A toy dog's head is moulded as left and right halves that close sideways on each other. Its coloured nose is a separate piece in an opening across the seam.

Heights are from the opening's lowest point, depths forward from two ribs inside the muzzle.
- The opening is 15.2 mm wide at most, 8.5 high, and narrows slightly forwards.
- The muzzle's skin lies about 5.3 forward at the opening's foot and 2.1 forward at height 6.5. Its wall is 1.6 thick.
- The ribs stand from 3 mm off the seam outwards, at heights −3.5 to 0.5.
- From about height 6 up, the end of the muzzle's wall stands behind the opening, about level with the ribs' fronts.
- The nose must not come out forwards or be pushed in. It is low enough that fingertips touch it but can't grip it.
- It should look rounded and stand a little proud at the top.
- 200,000 a year, indoor use.

The halves close over this piece, so they can hold it without glue or screw. I give it a flange 22 mm wide, 8 high and 1.2 thick, wider than the opening and trimmed to the muzzle's inside. The wall in front keeps it in, and the ribs, 0.1 to 0.2 mm behind it, back it. They stand low, so a push high on the nose would tip it; there the end of the muzzle's wall, 0.1 to 0.25 mm behind the nose, takes the push.

It is injection moulded in coloured ABS, so no paint can wear off. The body follows the opening with 0.1 to 0.2 mm all round and shrinks about 3% towards the front, which also lets it leave the mould. The front leans back 12° and is rounded from side to side with a 22 mm radius; the top slopes down forwards at 17° with a 19 mm radius. The front edges get 0.5 mm.

Solid, it would be over 4.5 mm thick in the middle and would sink. An oval pocket in the back, 9.6 x 4.6 and 2.4 deep, leaves about 2.3 mm there. Its middle lies at height 4. With the pocket 0.5 mm higher, only about 0.65 mm would be left under the sloping top at its inner end, which is thin for a visible ABS face. Where it is, 1.1 mm is left above it there and 1.5 below. The gate goes on the flange, out of sight.

CAD program (CadQuery, mm):

```python
"""Nose, drawn in its place in the head: forward is -x, and the seam is y = 0.
The brief's heights start at z = 83.5, and its depths at x = -58.8."""

import math
import cadquery as cq

RIB = 1.2
SEAM = 0.1  # gap round a cap, door or insert
PLAY = 0.2  # how far the nose's top lies below its outline at the back
FAR = 80  # how far a cutting sketch reaches past the work
HEAD_WALL = 1.6
# side outline (x, z), half widths (x, y), fullness below and above, skew
MUZZLE = (((-25, 76), (-32, 90), (-44, 93.2), (-54, 92.2), (-61, 90), (-64.2, 83), (-64.8, 75), (-62.7, 65.5), (-56, 60), (-46, 58.5), (-32, 62)),
          ((-62, 15.3), (-54, 22), (-45, 26)), (2.4, 2.1), -0.02)
NOSE_FRONT = ((0, 91.9), (7.4, 90.2), (5.9, 85.8), (0, 83.6))  # half its outline (y, z)
NOSE_BACK, NOSE_TIP, NOSE_TILT, NOSE_ROUND = -59, -64.6, 12, 22
NOSE_TOP_TILT, NOSE_TOP_R = 17, 19
NOSE_FLANGE = (22, 80, 88)  # width, foot and top


def polar(radius, angle, centre=(0, 0)):
    return centre[0] + radius * math.cos(math.radians(angle)), centre[1] + radius * math.sin(math.radians(angle))


def guide(points):
    """A closed spline through the points, as a fine polygon."""
    knots = [cq.Vector(*p) for p in (*points, points[0])]
    ahead, behind = knots[1] - knots[0], knots[0] - knots[-2]
    way = (ahead * ahead.Length**-2 + behind * behind.Length**-2).normalized()
    curve = cq.Edge.makeSpline(knots, tangents=[way, way], scale=False)
    return [(p.x, p.y) for p in curve.positions([k / 900 for k in range(900)])]


def plan(widths, first, last):
    """The outline across a body: an ellipse from first to last, swollen to pass through the half widths."""
    middle, reach = (first + last) / 2, (last - first) / 2

    def swell(u):
        return sum(w / math.sqrt(1 - ((a - middle) / reach) ** 2) * math.prod((u - b) / (a - b) for b, _ in widths if b != a) for a, w in widths)

    return [(u := middle + reach * math.cos(t), swell(u) * math.sin(t)) for t in (k * math.pi / 450 for k in range(900))]


def inset(line, depth):
    """A closed polygon, moved inward."""
    ring = list(zip(line[-1:] + line, line, line[1:] + line[:1]))
    depth *= math.copysign(1, sum(p[0] * q[1] - q[0] * p[1] for _, p, q in ring))
    return [(p[0] - depth * (q[1] - o[1]) / math.dist(o, q), p[1] + depth * (q[0] - o[0]) / math.dist(o, q)) for o, p, q in ring]


def span(line, share):
    """The station at that share of a closed polygon's length, and its two sides there."""
    u = min(line)[0] + share * (max(line)[0] - min(line)[0])
    hits = [p[1] + (q[1] - p[1]) * (u - p[0]) / (q[0] - p[0]) for p, q in zip(line, line[1:] + line[:1]) if (p[0] < u) != (q[0] < u)]
    return u, min(hits), max(hits)


def lofted(form, depth=0):
    """The solid of a form, that deep under its skin: 25 sections, hung on the side outline and the plan."""
    outline, widths, fullness, skew = form
    side = guide(outline)
    side, top = inset(side, depth), inset(plan(widths, min(side)[0], max(side)[0]), depth)
    sections = []
    for k in range(25):
        share = (1 - math.cos(math.radians(3 + 7.25 * k))) / 2
        (u, low, high), half, points = span(side, share), span(top, share)[2], []
        for j in range(24):
            s, c = polar(1, 15 * j)
            n = fullness[c > 0]
            r = (abs(c) ** n + abs(s) ** n) ** (-1 / n)
            v = (low + high) / 2 + (high - low) / 2 * (r * c + skew * (1 - (r * c) ** 2))
            points.append(cq.Vector(u, half * r * s, v))
        sections.append(cq.Wire.assembleEdges([cq.Edge.makeSpline(points, periodic=True, parameters=list(range(25)))]))
    return cq.Solid.makeLoft(sections)


def nose_notch(gap=0):
    """The nose's outline, from its back to beyond its tip, with draft."""
    middle, reach = (NOSE_FRONT[0][1] + NOSE_FRONT[-1][1]) / 2, (NOSE_FRONT[0][1] - NOSE_FRONT[-1][1]) / 2
    sections = []
    for x, size in ((NOSE_BACK + gap, 1 + gap / reach), (NOSE_TIP - 2, 0.96 + gap / reach)):
        top, corner, cheek, foot = [(y * size, middle + (z - middle) * size) for y, z in NOSE_FRONT]
        sections.append(
            cq.Workplane("YZ", origin=(x, 0, 0))
            .moveTo(*corner)
            .spline([cheek, foot, (-cheek[0], cheek[1]), (-corner[0], corner[1])], includeCurrent=True)
            .threePointArc(top, corner)
            .close()
            .val()
        )
    return cq.Workplane(obj=cq.Solid.makeLoft(sections, True))


width, foot, top = NOSE_FLANGE
flange = (
    cq.Workplane("XY", origin=(NOSE_BACK - RIB, 0, foot))
    .box(RIB, width, top - foot, centered=(False, True, False))
    .intersect(cq.Workplane(obj=lofted(MUZZLE, HEAD_WALL + SEAM)))
)

front_round = (
    cq.Workplane(cq.Plane(cq.Location((NOSE_TIP, 0, NOSE_FRONT[3][1]), (0, NOSE_TILT, 0))))
    .center(NOSE_ROUND, 0)
    .circle(NOSE_ROUND)
    .extrude(FAR / 2, both=True)
)
top_round = (
    cq.Workplane(cq.Plane(cq.Location((NOSE_BACK, 0, NOSE_FRONT[0][1] - PLAY), (0, 90 - NOSE_TOP_TILT, 0))))
    .center(NOSE_TOP_R, 0)
    .circle(NOSE_TOP_R)
    .extrude(FAR / 2, both=True)
)
pocket = (
    cq.Workplane("YZ", origin=(NOSE_BACK, 0, NOSE_FRONT[0][1] - 4.4))  # low enough to leave 1.1 under the sloping top
    .ellipse(4.8, 2.3)
    .extrude(-2.4)
)

nose = (
    nose_notch()
    .intersect(front_round)
    .intersect(top_round)
    .faces("<X")
    .edges()
    .fillet(0.5)
    .union(flange)
    .cut(pocket)
)

result = nose
```
